Six leads leave a motor through a window in its iron bracket and enter the terminal box above. This part seals the passage to IP44 and keeps the leads off the iron.

- Window: a round-ended slot, 64 × 24 mm, in a flat face; the wall is about 10 mm thick.
- Box: a throat of the same opening, with a 4 mm wall, ends 4 mm above the flat face and can press on what lies there.
- Leads on the slot's long middle line: four of 9 mm at a 12 mm pitch, centred, and one of 2.4 mm at 26.5 mm to either side.
- The big leads already have lugs 16 mm wide, and must come out again for service.
- Hot winding close by, steady vibration.
- 1,200 motors a year.

The lugs cannot pass a 9 mm hole, so the bush is split along the line of the leads and closes round them. Both halves are the same, from one mould. Silicone stands the winding's heat and stays soft.

The flange is 72 × 32 mm, the outline of the throat's wall. It is 5 mm thick in a 4 mm gap, so the box squeezes it by a fifth as it is screwed down. That seals above and below and needs no screws of its own.

A skirt 12.5 mm deep lines the window and reaches about 2 mm past its inner edge, where a vibrating lead would otherwise rub on iron. It is 0.4 mm larger than the window, so it grips while the box is being fitted. The skirt's wall is about 2 mm, and it is open inside, so the leads are held only in the flange.

The model, in CadQuery:

```python
"""Lead bush. One of two like halves, which are closed round the leads: the flange seals under the box's throat, the skirt lines the bracket's window past its edge."""

import cadquery as cq

WINDOW_L = 64
WINDOW_W = 24
BOX_WALL = 4
LEAD_D = 9
LEAD_PITCH = 12
PROTECTOR_X = 26.5
PROTECTOR_LEAD_D = 2.4
BUSH_T = 5
BUSH_SKIRT = 12.5
BUSH_WALL = 2
BUSH_GRIP = 0.4
LEAD_XS = [LEAD_PITCH * (k - 1.5) for k in range(4)]  # three phases and the bonding lead

skirt = (
    cq.Workplane("XY")
    .slot2D(WINDOW_L + BUSH_GRIP, WINDOW_W + BUSH_GRIP)
    .slot2D(WINDOW_L - 2 * BUSH_WALL, WINDOW_W - 2 * BUSH_WALL)
    .extrude(-BUSH_SKIRT)
    .faces("<Z")
    .edges()
    .fillet(0.8)
)

flange = (
    cq.Workplane("XY")
    .slot2D(WINDOW_L + 2 * BOX_WALL, WINDOW_W + 2 * BOX_WALL)
    .pushPoints([(x, 0) for x in LEAD_XS])
    .circle(LEAD_D / 2)
    .pushPoints([(-PROTECTOR_X, 0), (PROTECTOR_X, 0)])
    .circle(PROTECTOR_LEAD_D / 2)
    .extrude(BUSH_T)
)

other_half = cq.Workplane("XY").box(
    2 * WINDOW_L, 2 * WINDOW_W, 4 * BUSH_SKIRT, centered=(True, False, True)
)

result = skirt.union(flange).cut(other_half)
```
